Condensation drips from the deck inside a sealed pool robot, and this part keeps it off the main circuit board; 3,000 are needed a year. The board, 96 x 80 mm, is centred on a raised base of 124 x 88 mm, and from the base's top the tallest connectors reach 8.7 mm, while a rib of the deck hangs at 23 mm. Seven leads, each at most 2.5 mm high and 6.3 mm wide, leave over each short side, 11 mm apart and centred 4.6 mm above the base, and must stay plugged in while the part is fitted or lifted off; the bridge around the base can be given bosses.

Since the leads stay plugged in, the lid has to drop over them from above. Its two short sides have seven notches each, open at the bottom, 7.8 mm wide and about 6.4 high. That clears the top of a lead by 0.5 mm and leaves 3.2 mm of wall between notches.

Closed windows in a side wall would normally need side actions, but these notches are open at the rim. The walls lean by 4°, so the two halves of the mould can shut on each other in the notches and still part straight. That keeps the tool simple at 3,000 a year.

The lid is 17 mm high with 2 mm walls, so the inside is 15 mm high, which leaves 6.3 mm free over the tallest connectors, and 6 mm remains under the deck's rib. Its outline matches the base, and rounded top edges shed drips. Four ears outside the walls take 2.9 mm screws, clear of board and leads. ASA is more than this sunless place needs, but moulds well in thin walls.

The model, in CadQuery:

```python
"""Box lid."""

import cadquery as cq

SMALL_CLEAR = 3.2
BOARD_T = 1.6
BOX_W = 124
BOX_L = 88
BOX_Z = 101
BOX_WALL = 2
LID_H = 17
LID_DRAFT, LID_NOTCH_W = 4, 7.8  # core and cavity shut on each other in the notches, at the wall's draft
BOX_SCREWS = [(side * 52, end * (BOX_L / 2 + 3.5)) for side in (1, -1) for end in (-1, 1)]
PLUG_PITCH = 11
SOURCE_PLUG, PACK_PLUG, MOTOR_PLUG, PUMP_PLUG, CONTROL_PLUG, POD_PLUG = ("XH", 2), ("XH", 3), ("XA", 2), ("EH", 2), ("PH", 2), ("PH", 3)
PLUGS = {1: {"left panel": SOURCE_PLUG, "charging socket": SOURCE_PLUG, "lamp": CONTROL_PLUG, "upper left pod": POD_PLUG, "lower left pod": POD_PLUG, "bow pump": PUMP_PLUG, "stern motor": MOTOR_PLUG},
         -1: {"battery": PACK_PLUG, "right panel": SOURCE_PLUG, "button": CONTROL_PLUG, "upper right pod": POD_PLUG, "lower right pod": POD_PLUG, "bow motor": MOTOR_PLUG, "stern pump": PUMP_PLUG}}
LEAD_D = 2.5
LEAD_Z = BOX_Z + BOARD_T + 3


def lid_body(inset):
    outline = cq.Sketch().rect(BOX_W - 2 * inset, BOX_L - 2 * inset).vertices().fillet(6 - inset)
    return (
        cq.Workplane("XY")
        .placeSketch(outline)
        .extrude(LID_H - inset, taper=LID_DRAFT)
        .faces(">Z")
        .edges()
        .fillet(3.5 - inset)
    )


def lid_notches():
    """A notch in the lid's rim for each lead."""
    return (
        cq.Workplane("XY")
        .rarray(BOX_W - BOX_WALL, PLUG_PITCH, 2, len(PLUGS[1]))
        .rect(4 * BOX_WALL, LID_NOTCH_W)
        .extrude(LEAD_Z - BOX_Z + LEAD_D / 2 + 0.5, taper=5)
    )


screw_tabs = (
    cq.Workplane("XY")
    .pushPoints(BOX_SCREWS)
    .rect(10, 9.5)
    .extrude(BOX_WALL)
    .edges("|Z")
    .fillet(2)
)
screw_holes = cq.Workplane("XY").pushPoints(BOX_SCREWS).circle(SMALL_CLEAR / 2).extrude(BOX_WALL)

lid = (
    lid_body(0)
    .union(screw_tabs)
    .cut(lid_body(BOX_WALL))
    .cut(lid_notches())
    .cut(screw_holes)
)

result = lid
```
